A drone's camera must hang free of rotor vibration. This piece joins the camera to four soft silicone dampers. Datum: its centre, x across the aircraft, y fore and aft.

- Camera: 1.3 kg, M3 screws on a 60 mm square.
- Dampers: at x ±42, y ±28.5 mm. Each has a neck for a 10 mm hole in 1.5 mm sheet, and carries the load from below. Stiffness 2.2 N/mm each.
- A 12 mm washer under each damper must catch the load if the silicone tears.
- Firm landings can multiply the camera's weight by six.
- Outdoors, light rain.
- Mass counts, as on any aircraft.
- Yearly need: 120.

The dampers' necks settle the thickness at 1.5 mm, and everything else lies in one plane, so this is a laser-cut sheet with no bends. 5052-H32 resists weather and is then painted.

The outline is 102 × 75 mm with 9 mm corner radii, centred on the damper holes. Those are 10 mm, smaller than the 12 mm washers, so a torn damper cannot let the camera fall.

Each corner carries 3.2 N over 12 mm from damper to camera screw. At the screw hole 17 mm of sheet remains, with a section modulus of 6.4 mm³, so the stress is 6 MPa, and 36 MPa in a landing at six times the weight. That leaves room to save mass: a 44 × 56 mm opening in the middle and one of 14 × 34 mm at each side, with 6 mm webs between. The bending runs on from screw to screw through the 9.5 mm strips ahead of and behind the middle opening. Their section modulus is 3.6 mm³ each, so if the camera's base takes none of it, they see 11 MPa, and 65 MPa in that landing. 5052-H32 yields at 160 MPa or more, so they hold.

On its dampers the camera sags 13 / 8.8 = 1.5 mm. The screw holes are 3.4 mm, for clearance.

CAD program (build123d, mm):

```python
"""Payload plate."""

import math
from build123d import *

CLEAR_M3 = 3.4
POSTS = [(s * 42, y) for y in (-72, -129) for s in (1, -1)]
PAYLOAD_T, PAYLOAD_HOLES = 1.5, 30  # 4 x M3 on a 60 square
BALL_NECK = 10
PAYLOAD_Y = (POSTS[0][1] + POSTS[2][1]) / 2


def four(x, y):
    return [(x, y), (-x, y), (-x, -y), (x, -y)]


def rounded(corners, z=0.0, inset=0.0):
    """A closed outline through (x, y, radius), anticlockwise, with each corner rounded; inset shrinks it all round."""
    edges, ends = [], []
    for (ax, ay, _), (bx, by, r), (cx, cy, _) in zip(corners[-1:] + corners[:-1], corners, corners[1:] + corners[:1]):
        b = Vector(bx, by, z)
        p, q = (Vector(ax, ay, z) - b).normalized(), (Vector(cx, cy, z) - b).normalized()
        half, way, mid = math.acos(p.dot(q)) / 2, 1 if q.cross(p).Z > 0 else -1, (p + q).normalized()
        b += mid * (way * inset / math.sin(half))
        r = max(r - way * inset, 0.5) if r else 0
        ends.append((b + p * (r / math.tan(half)), b + mid * (r / math.sin(half) - r), b + q * (r / math.tan(half)), r))
    for (a, m, b, r), after in zip(ends, ends[1:] + ends[:1]):
        edges += ([Edge.make_three_point_arc(a, m, b)] if r else []) + [Edge.make_line(b, after[0])]
    return Wire(edges)


def prism(corners, z0, z1, inset=0.0):
    return Solid.extrude(Face(rounded(corners, z0, inset)), (0, 0, z1 - z0))


def oblong(x0, x1, y0, y1, r=0):
    return [(x0, y0, r), (x1, y0, r), (x1, y1, r), (x0, y1, r)]


def slab(x0, x1, y0, y1, z0, z1, r=0):
    return prism(oblong(x0, x1, y0, y1, r), z0, z1)


def post(x, y, z0, z1, d):
    return Solid.make_cylinder(d / 2, z1 - z0, Plane((x, y, z0)))


def twin(solids):
    """Features of the left side, and the same on the right."""
    return [*solids, *(s.mirror(Plane.YZ) for s in solids)]


x, y = POSTS[0][0], POSTS[0][1] - PAYLOAD_Y
with BuildPart() as plate:
    add(slab(-x - 9, x + 9, -y - 9, y + 9, -PAYLOAD_T / 2, PAYLOAD_T / 2, 9))
    add([slab(-22, 22, -28, 28, -1, 1, 8), *twin([slab(28, 42, -17, 17, -1, 1, 6)])], mode=Mode.SUBTRACT)
    add([post(*p, -1, 1, BALL_NECK) for p in four(x, y)] + [post(*p, -1, 1, CLEAR_M3) for p in four(PAYLOAD_HOLES, PAYLOAD_HOLES)], mode=Mode.SUBTRACT)

result = plate.part
```
